Technicians must reach a delivery robot's electronics from behind, for plugs and fuses, by taking out two screws once its rear panel is off. This part carries the boards and slides out with them. Datum: the floor under the drive axle's middle, x right, y ahead, z up, in mm.

- Boards, with M3 holes: power 164 wide by 104 (holes 156 by 96), control 124 by 80 (116 by 72), computer 100 by 72 (92 by 64). A small brake resistor sits beside them, on two M3 screws set diagonally, 19.8 apart in x and 18.3 in y. The fuses are on the power board.
- It slides on a flat hood, top z 119, between side walls at x ±107.
- In front, a 4.2 mm pin on each wall, at y 76, z 133, reaches in to x ±101.
- Behind, two lugs face astern at y −199, with M4 nuts at x ±74, z 105. A battery gate uses the same two screws.
- Under 1 kg of boards; plugs are pushed in by hand.
- 2,000 a year.

Everything is located by the hood, two pins and two lugs, so a bent tray can do without runners. I laser-cut it from 2 mm 5052 aluminium. It is 213 mm wide, 0.5 mm clear of each wall, and its sides turn up 22 mm to stiffen the floor and guide it.

At the front each side has an open slot, 4.6 mm high for the 4.2 mm pin, with a mouth of 9 mm that finds the pin as the drawer goes home. At the rear two ears, 20 mm wide, turn down over the lugs. The gate clamps them there, so its two screws hold both parts.

The power board lies rearmost, so its fuses come out first. Control board and computer follow with 8 mm between them, on a floor 283 mm long. Fourteen holes of 4.2 mm take pressed-in standoffs, which keep the boards and the resistor 8 mm off the metal.

The part in FreeCAD (millimetres):

```python
"""Board drawer. The rails are the side walls that it slides between; each also carries a driver board on its outer face."""

import FreeCAD as App
import Part
from FreeCAD import Vector

PLATE = 3
CHASSIS_Z = 30
CHASSIS_TOP = CHASSIS_Z + PLATE
CLEAR = {2.5: 2.9, 3: 3.4, 4: 4.5, 5: 5.5, 6: 6.6, 8: 9}  # clearance holes, ISO 273
CLINCH_HOLE = {3: 4.2, 4: 5.4, 5: 6.4}
STANDOFF_L = 10
RAIL_X = 107
BATTERY, BATTERY_Y = (120, 240, 80), -80
HOOD_T = 2
HOOD_GAP = 4
HOOD_Z = CHASSIS_TOP + BATTERY[2] + HOOD_GAP
GATE, GATE_Y, GATE_Z, GATE_SCREW_X, GATE_LUG_W = (168, 20, 3), BATTERY_Y - BATTERY[1] / 2 - 1, 105, 74, 20  # it holds the battery in, which slides out astern once the gate is off
DRAWER_T, DRAWER_Z, DRAWER_HALF, DRAWER_FRONT, DRAWER_H = 2, HOOD_Z + HOOD_T, RAIL_X - 0.5, 88, 22
DRAWER_PIN, DRAWER_SLOT, DRAWER_MOUTH = (76, 133), 4.6, 9  # y and z of the pin in each rail
BOARD_EDGE = 4
POWER_BOARD = (104, 164)
CONTROL_BOARD = (124, 80)
COMPUTER = (100, 72)
POWER_XY, CONTROL_XY, COMPUTER_XY = (0, -138), (0, -38), (-15, 46)
RESISTOR_XY = (84, -40)
RESISTOR_SCREWS = [(s * 9.9, s * 9.15) for s in (-1, 1)]
AHEAD = Vector(0, 1, 0)
DOWN = Vector(0, 0, -1)


def corners(board):
    """A board's four screws."""
    return [(sx * (board[0] / 2 - BOARD_EDGE), sy * (board[1] / 2 - BOARD_EDGE)) for sx in (-1, 1) for sy in (-1, 1)]


def rounded(block, radius, middles):
    """A block with the edges that have these middles rounded."""
    edges = [e for e in block.Edges if any(e.CenterOfMass.distanceToPoint(m) < 0.001 for m in middles)]
    return block.makeFillet(radius, edges)


def tray(half, bottom, top, y0, y1, radius):
    """A block across the drawer, with its two lower long edges rounded."""
    block = Part.makeBox(2 * half, y1 - y0, top - bottom, Vector(-half, y0, bottom))
    return rounded(block, radius, [Vector(s * half, (y0 + y1) / 2, bottom) for s in (-1, 1)])


def lug(x, width, y0, y1, bottom, top, radius):
    """A block at an ear, with its upper rear edge rounded."""
    block = Part.makeBox(width, y1 - y0, top - bottom, Vector(x - width / 2, y0, bottom))
    return rounded(block, radius, [Vector(x, y0, top)])


def base_boards():
    """The places of the boards in the drawer, and their sizes. The fuses lie at the rear."""
    top = DRAWER_Z + STANDOFF_L
    return {"power": (App.Placement(Vector(*POWER_XY, top), App.Rotation(Vector(0, 0, 1), -90)), POWER_BOARD),
            "control": (App.Placement(Vector(*CONTROL_XY, top), App.Rotation()), CONTROL_BOARD),
            "computer": (App.Placement(Vector(*COMPUTER_XY, top), App.Rotation()), COMPUTER)}


def resistor_screws():
    return [Vector(RESISTOR_XY[0] + x, RESISTOR_XY[1] + y, DRAWER_Z + STANDOFF_L) for x, y in RESISTOR_SCREWS]


rear = GATE_Y + 3 * DRAWER_T
floor_top, drawer_top = DRAWER_Z + DRAWER_T, DRAWER_Z + DRAWER_H
drawer = tray(DRAWER_HALF, DRAWER_Z, drawer_top, rear, DRAWER_FRONT, 2 * DRAWER_T)
drawer = drawer.cut(tray(DRAWER_HALF - DRAWER_T, floor_top, drawer_top + 1, rear - 1, DRAWER_FRONT + 1, DRAWER_T))

# ears, clamped between the gate and the hood's lugs
ears = []
ear_bottom = GATE_Z - GATE[1] / 2
for x in (-GATE_SCREW_X, GATE_SCREW_X):
    ear = lug(x, GATE_LUG_W, GATE_Y, rear, ear_bottom, floor_top, 2 * DRAWER_T)
    ear = ear.cut(lug(x, GATE_LUG_W + 2, GATE_Y + DRAWER_T, rear + 1, ear_bottom - 1, DRAWER_Z, DRAWER_T))
    ears.append(ear)
drawer = drawer.multiFuse(ears).removeSplitter()
holes = [Part.makeCylinder(CLEAR[4] / 2, DRAWER_T, Vector(x, GATE_Y, GATE_Z), AHEAD) for x in (-GATE_SCREW_X, GATE_SCREW_X)]

# open slots, which take the rails' pins
slot_y, slot_z = DRAWER_PIN[0] - 1, DRAWER_PIN[1]
r, m = DRAWER_SLOT / 2, DRAWER_MOUTH / 2
upper, lower = Vector(-RAIL_X, slot_y, slot_z + r), Vector(-RAIL_X, slot_y, slot_z - r)
end = Part.Arc(upper, Vector(-RAIL_X, slot_y - r, slot_z), lower).toShape()
sides = Part.makePolygon([lower, Vector(-RAIL_X, DRAWER_FRONT + 10, slot_z - r), Vector(-RAIL_X, DRAWER_FRONT + 10, slot_z + r), upper])
slot = Part.Face(Part.Wire([end] + sides.Edges)).extrude(Vector(2 * RAIL_X, 0, 0))
diamond = [Vector(-RAIL_X, DRAWER_FRONT + y, slot_z + z) for y, z in ((m, 0), (0, m), (-m, 0), (0, -m), (m, 0))]
mouth = Part.Face(Part.makePolygon(diamond)).extrude(Vector(2 * RAIL_X, 0, 0))
drawer = drawer.cut(slot).cut(mouth)

screws = [place.multVec(Vector(*at, 0)) for place, size in base_boards().values() for at in corners(size)] + resistor_screws()
holes += [Part.makeCylinder(CLINCH_HOLE[3] / 2, STANDOFF_L, point, DOWN) for point in screws]
drawer = drawer.cut(holes)

result = drawer.removeSplitter()
Part.show(result)
```
